Please design the piece between a robot's first joint and its shoulder. Datum: axis 1 at its reducer's output face, z up, x forward.

- Below: pilot 97 × 2 mm, twelve M5 on 72 mm, a 127 mm lip seal round them. The fixed rim, 194 mm across, ends at z = -9. A 16 mm stop pin on it, 9 mm high, at radius 85 on the rear side, allows ±170°.
- Shoulder axis: along y at x 25, z 200. Its drive enters from y = 70 (pilot 115, twelve M5 on 132) and reaches 130 mm inward.
- Far side, beyond y = -68.5: bearing 80 × 100 × 10, seal sleeve 83 × 85, an M10 stop pin at radius 64, to the rear and 20° below the level of the axis. Twelve leads come up axis 1; ten leave here, with an earth wire from the shoulder motor.
- Top, z = 284: cap with 88 mm spigot, four M4 on 101, for reaching the motor's plugs.
- The arm is a fork with cheeks at y = 72 and y = -70. The box between them passes 126 mm from the shoulder axis, and swings from 45° below level in front, over the top, to 10° below level behind. A zeroing gauge in the drive-side cheek, at radius 97, comes straight below the axis when the arm stands upright, and needs a notch there.

Peaks: 333 N m about the shoulder, 304 N m about axis 1. Coolant splash. 3,000 a year.

This is a hollow shell with a large drive inside and precise seats on three sides. At 3,000 a year I cast it in A356 in a permanent mould with a core, and mill the seats.

A round barrel, 162 mm across, surrounds the shoulder drive with walls of 6 to 8 mm. Below it the body widens smoothly to the 194 mm foot, where the bending moment has to reach the reducer. Each of the twelve M5 there carries 304 / (0.036 × 12) = 704 N by friction.

On the far side a trunnion carries the seal sleeve and the bearing. Its 66 mm passage lets the leads out and leaves 7 mm of metal under the bearing. The lip runs on the sleeve, not on cast aluminium.

An arc-shaped groove in the foot takes the stop pin. The 88 mm opening on top lets fingers reach the plugs. A small lug beside the drive seat has a V-notch for setting the joint's zero.

CAD program (CadQuery, mm):

```python
"""Column. Here z = 0 is the underside of the robot's base, so the brief's datum lies at z = 200."""

import math
import cadquery as cq

SHOULDER_X, SHOULDER_Z = 25, 400
RANGE_1 = (-170, 170)
STOCK = 2.5
DRAFT = math.tan(math.radians(1.5))  # of castings
LEAD_IN = 0.5
BEARING_SLIP = 0.03
PITCH = {4: 0.7, 5: 0.8, 10: 1.5}
CLEARANCE = {5: 5.5}


def polar(radius, angle, centre=(0, 0)):
    return centre[0] + radius * math.cos(math.radians(angle)), centre[1] + radius * math.sin(math.radians(angle))


def rod(axis, d, start, end, at=(0, 0)):
    plane, origin = {"y": ("ZX", (at[0], start, at[1])), "z": ("XY", (at[0], at[1], start))}[axis]
    return cq.Workplane(plane, origin=origin).circle(d / 2).extrude(end - start)


def chamfered(profile):
    """A list of (diameter, level); a third number breaks that corner."""
    points = []
    for k, (d, level, *size) in enumerate(profile):
        if not size:
            points.append((d, level))
            continue
        for other in (profile[k - 1], profile[(k + 1) % len(profile)]):
            share = size[0] / math.hypot((other[0] - d) / 2, other[1] - level)
            points.append((d + (other[0] - d) * share, level + (other[1] - level) * share))
    return points


def turned(axis, profile, at=(0, 0)):
    """A solid of revolution from its closed profile of (diameter, level)."""
    plane, origin = {"y": ("XY", (at[0], 0, at[1])), "z": ("XZ", (at[0], at[1], 0))}[axis]
    points = [(d / 2, level) for d, level in chamfered(profile)]
    return cq.Workplane(plane, origin=origin).polyline(points).close().revolve(360, (0, 0, 0), (0, 1, 0))


def hub(axis, steps, at=(0, 0)):
    """A full solid of revolution from its outline of (diameter, level)."""
    return turned(axis, [(0, steps[0][1]), *steps, (0, steps[-1][1])], at)


def boss(axis, d, root, top, at=(0, 0)):
    """A cast boss, d across at its top."""
    return hub(axis, [(d + 3 * DRAFT * abs(top - root), root), (d, top)], at)


def evenly(rows, count):
    """Rows at even steps, on curves through the given ones that never overshoot them."""
    steps = [math.hypot(b[0] - a[0], max(abs(v - u) for u, v in zip(a[1:], b[1:]))) for a, b in zip(rows, rows[1:])]
    rates = [[(v - u) / h for u, v in zip(a, b)] for a, b, h in zip(rows, rows[1:], steps)]
    slopes = [rates[0], *([2 * p * q / (p + q) if p * q > 0 else 0 for p, q in zip(a, b)] for a, b in zip(rates, rates[1:])), rates[-1]]
    marks, out = [sum(steps[:k]) for k in range(len(steps) + 1)], []
    for s in (marks[-1] * i / (count - 1) for i in range(count)):
        k = min(sum(mark <= s for mark in marks) - 1, len(steps) - 1)
        t, h = (s - marks[k]) / steps[k], steps[k]
        out.append([(1 + 2 * t) * (1 - t) ** 2 * a + t * (1 - t) ** 2 * h * p + t * t * (3 - 2 * t) * b + t * t * (t - 1) * h * q
                    for a, b, p, q in zip(rows[k], rows[k + 1], slopes[k], slopes[k + 1])])
    return out


def squircle(z, back, front, half, power):
    """A superellipse in two halves, which meet with draft on the parting at y = 0."""
    middle, reach, edges = (back + front) / 2, (front - back) / 2, []
    for side in (1, -1):
        turns = [math.pi * k / 12 for k in range(13)]
        radii = [(abs(math.cos(t)) ** power + abs(math.sin(t)) ** power) ** (-1 / power) for t in turns]
        points = [cq.Vector(middle + (reach - DRAFT * half * r * math.sin(t)) * r * math.cos(t), side * half * r * math.sin(t), z) for t, r in zip(turns, radii)]
        edges.append(cq.Edge.makeSpline(points, [cq.Vector(-DRAFT, side, 0), cq.Vector(-DRAFT, -side, 0)], parameters=turns))
    return cq.Wire.assembleEdges(edges)


def tapped_holes(places, d, engaged):
    """Blind threads below a workplane's points: tapped two pitches past the screw, drilled two more."""
    pitch = PITCH[d]
    drill = round(d - pitch + 0.001, 1)
    thread = places.circle(d / 2).extrude(-(engaged + 2 * pitch))
    core = places.circle(drill / 2).extrude(-(engaged + 4 * pitch))
    return thread.union(core)


SLEEVE_WALL = 1
SLEEVE_L = 6.5
SLEEVE_FIT = 0.09
NOTCH_DEPTH, NOTCH_L = 1.5, 18


def notch_outline(width):
    return cq.Sketch().rect(NOTCH_L + width, width).vertices().fillet(width / 2 - 0.02)


STOP_PIN_D, STOP_PIN_H, STOP_THREAD = 16, 9, (10, 12)

# the reducer of axes 1 and 2
R32_THICK, R32_PCD, R32_COUNT, R32_SCREW, R32_LENGTH = 11, 132, 12, 5, 20
R32_BODY, R32_COLLAR, R32_SEAL = 115, 62, 127
R32_OUT_Z, R32_OUT_D, R32_OUT_PCD, R32_OUT_COUNT, R32_OUT_SCREW = 25, 97, 72, 12, 5
OUTPUT_WALL = 9  # what the output screws clamp
OUTPUT_PILOT = 2

BASE_D = 194
BASE_TOP = 191
AXIS_1_SEAT = 175
STOP_1_R = 85

COLUMN_FOOT, COLUMN_WALL = BASE_TOP + 1, 7
COLUMN_ROWS = [(203, -94, 94, 94, 2), (216, -92, 92, 89, 2.1), (234, -86, 88, 74, 2.4), (256, -78, 87, 63, 3), (320, -62, 91, 61, 4), (400, -51, 100, 60, 4.5)]  # z, back, front, half width, fullness
SHOULDER = (SHOULDER_X, SHOULDER_Z)
BARREL_D, AXIS_2_SEAT, FAR_FACE = 162, 70, -68.5  # column and forearm end at the same level on the harness side
SUPPORT_BEARING_Y = FAR_FACE - SLEEVE_L - 0.5
SHOULDER_BEARING, SHOULDER_SEAL = (80, 100, 10), (85, 102)
STOP_2_R, STOP_2_ANGLE = 64, 200
STOP_2 = polar(STOP_2_R, STOP_2_ANGLE, SHOULDER)
SHOULDER_GAUGE_R = 97
COLUMN_LUG = polar(SHOULDER_GAUGE_R, 270, SHOULDER)  # its notch meets the gauge of axis 2 when the arm stands upright
COLUMN_TOP, HATCH, CAP_D = 484, 88, 112


def column_loft(wall):
    rows = [(z + wall, back + wall, front - wall, half - wall * (1.5 if z < 250 else 1), power) for z, back, front, half, power in COLUMN_ROWS]
    return cq.Workplane(obj=cq.Solid.makeLoft([squircle(*row) for row in evenly(rows, 12)]))


near, far, end = AXIS_2_SEAT + STOCK, FAR_FACE - STOCK, SUPPORT_BEARING_Y - SHOULDER_BEARING[2] - STOCK
outer = (
    column_loft(0)
    .union(hub("z", [(BASE_D, COLUMN_FOOT - STOCK - 1), (BASE_D, 209, 3)]))
    .union(hub("y", [(SHOULDER_SEAL[0] + 3, end), (SHOULDER_SEAL[0] + 4, far), (BARREL_D - 4, far, 4), (BARREL_D, 0), (BARREL_D - 4, near, 4)], SHOULDER))
    .union(rod("z", CAP_D + 2, SHOULDER_Z + 12, COLUMN_TOP + STOCK))
    .union(boss("y", 12, 56, near, COLUMN_LUG))
)

room, bore, passage = BARREL_D - 2 * COLUMN_WALL - 2, R32_BODY - 2 * STOCK, SHOULDER_BEARING[0] - 14
core = (
    column_loft(COLUMN_WALL + 1)
    .union(hub("y", [(passage - 3, -110), (passage, -88), (passage, FAR_FACE + COLUMN_WALL, 3), (room, FAR_FACE + COLUMN_WALL, 6), (room, 55, 6), (bore, 55), (bore, AXIS_2_SEAT + STOCK), (bore - 3, 100)], SHOULDER))
    .cut(rod("z", CAP_D + 1, COLUMN_TOP - 14, COLUMN_TOP + 10))
    .cut(boss("y", 22, FAR_FACE, FAR_FACE + 22, STOP_2))
    .union(rod("z", HATCH - 2 * STOCK, SHOULDER_Z, COLUMN_TOP + 28))
    .union(rod("z", R32_COLLAR - 9, COLUMN_FOOT - 28, 220))
)

column = (
    outer.cut(core)
    .cut(rod("z", 210, COLUMN_FOOT - 5, COLUMN_FOOT))
    .cut(rod("z", 120, COLUMN_TOP, COLUMN_TOP + 5))
    .cut(rod("y", 170, AXIS_2_SEAT, AXIS_2_SEAT + 5, SHOULDER))
)

# seal seat, pilot and screw holes for the output of axis 1
joint = AXIS_1_SEAT + R32_OUT_Z
floor, seat = joint - OUTPUT_PILOT, joint + OUTPUT_WALL
recess = hub("z", [(R32_SEAL + 2 * LEAD_IN, COLUMN_FOOT), (R32_SEAL, COLUMN_FOOT + LEAD_IN), (R32_SEAL, floor), (R32_OUT_D + 2 * LEAD_IN, floor), (R32_OUT_D, floor + LEAD_IN), (R32_OUT_D, joint)])
output_holes = (
    cq.Workplane("XY", origin=(0, 0, joint - 0.5))
    .polarArray(R32_OUT_PCD / 2, 180 / R32_OUT_COUNT, 360, R32_OUT_COUNT)
    .circle(CLEARANCE[R32_OUT_SCREW] / 2)
    .extrude(OUTPUT_WALL + 1)
)
column = (
    column.cut(recess)
    .cut(output_holes)
    .cut(rod("z", R32_COLLAR - 4, COLUMN_FOOT, seat + 1))
    .cut(rod("z", R32_OUT_PCD + 12, seat, seat + 4))
)

# The arc in which a stop pin runs from one angle to the other, with a degree to spare.
half = STOP_PIN_D / 2 + 0.5
a, b = 180 + RANGE_1[0] - 0.5, 180 + RANGE_1[1] + 0.5
groove = (
    cq.Workplane("XY", origin=(0, 0, COLUMN_FOOT))
    .moveTo(*polar(STOP_1_R + half, a))
    .threePointArc(polar(STOP_1_R + half, (a + b) / 2), polar(STOP_1_R + half, b))
    .threePointArc(polar(half, b + 90, polar(STOP_1_R, b)), polar(STOP_1_R - half, b))
    .threePointArc(polar(STOP_1_R - half, (a + b) / 2), polar(STOP_1_R - half, a))
    .threePointArc(polar(half, a - 90, polar(STOP_1_R, a)), polar(STOP_1_R + half, a))
    .close()
    .extrude(STOP_PIN_H)
)

# Base and column have one each; in line, they show the zero of axis 1.
index_mark = cq.Workplane("XY").box(5, 2, 3, centered=False).translate((BASE_D / 2 - 3, -1, COLUMN_FOOT))
column = column.cut(groove).cut(index_mark)

# pilot bore and flange threads for the reducer of axis 2
pilot = hub("y", [(R32_BODY + 2 * LEAD_IN, AXIS_2_SEAT), (R32_BODY, AXIS_2_SEAT - LEAD_IN), (R32_BODY, AXIS_2_SEAT - 18)], SHOULDER)
flange_places = (
    cq.Workplane("ZX", origin=(SHOULDER_X, AXIS_2_SEAT, SHOULDER_Z))
    .polarArray(R32_PCD / 2, 180 / R32_COUNT, 360, R32_COUNT)
)
column = column.cut(pilot).cut(tapped_holes(flange_places, R32_SCREW, R32_LENGTH - R32_THICK))

# A V in the lug that passes under a gauge cartridge; the probe finds its bottom.
gauge_notch = (
    cq.Workplane("ZX", origin=(COLUMN_LUG[0], AXIS_2_SEAT, COLUMN_LUG[1]))
    .placeSketch(
        notch_outline(0.1).moved(cq.Location(cq.Vector(0, 0, 0.05 - NOTCH_DEPTH))),
        notch_outline(2 * NOTCH_DEPTH + 2).moved(cq.Location(cq.Vector(0, 0, 1))),
    )
    .loft(ruled=True)
)
column = column.cut(rod("y", 18, AXIS_2_SEAT, AXIS_2_SEAT + 5, COLUMN_LUG)).cut(gauge_notch)

# The diameters under the wear sleeve, which is pressed, and under the bearing, which slides.
sleeve_seat, journal = SHOULDER_SEAL[0] - 2 * SLEEVE_WALL + SLEEVE_FIT, SHOULDER_BEARING[0] - BEARING_SLIP
step, end = FAR_FACE - SLEEVE_L, SUPPORT_BEARING_Y - SHOULDER_BEARING[2]
trunnion_cut = turned("y", [(170, FAR_FACE), (sleeve_seat, FAR_FACE), (sleeve_seat, step, 0.3), (journal, step), (journal, end, LEAD_IN), (20, end), (20, end - 5), (170, end - 5)], SHOULDER)
stop_place = cq.Workplane("XZ", origin=(STOP_2[0], FAR_FACE, STOP_2[1]))
column = column.cut(trunnion_cut).cut(tapped_holes(stop_place, *STOP_THREAD))

# hatch and the threads of its cap
cap_places = cq.Workplane("XY", origin=(0, 0, COLUMN_TOP)).polarArray(101 / 2, 45, 360, 4)
column = (
    column.cut(hub("z", [(HATCH, COLUMN_TOP - 10), (HATCH, COLUMN_TOP - 1), (HATCH + 2, COLUMN_TOP)]))
    .cut(tapped_holes(cap_places, 4, 7))
)

result = column
```
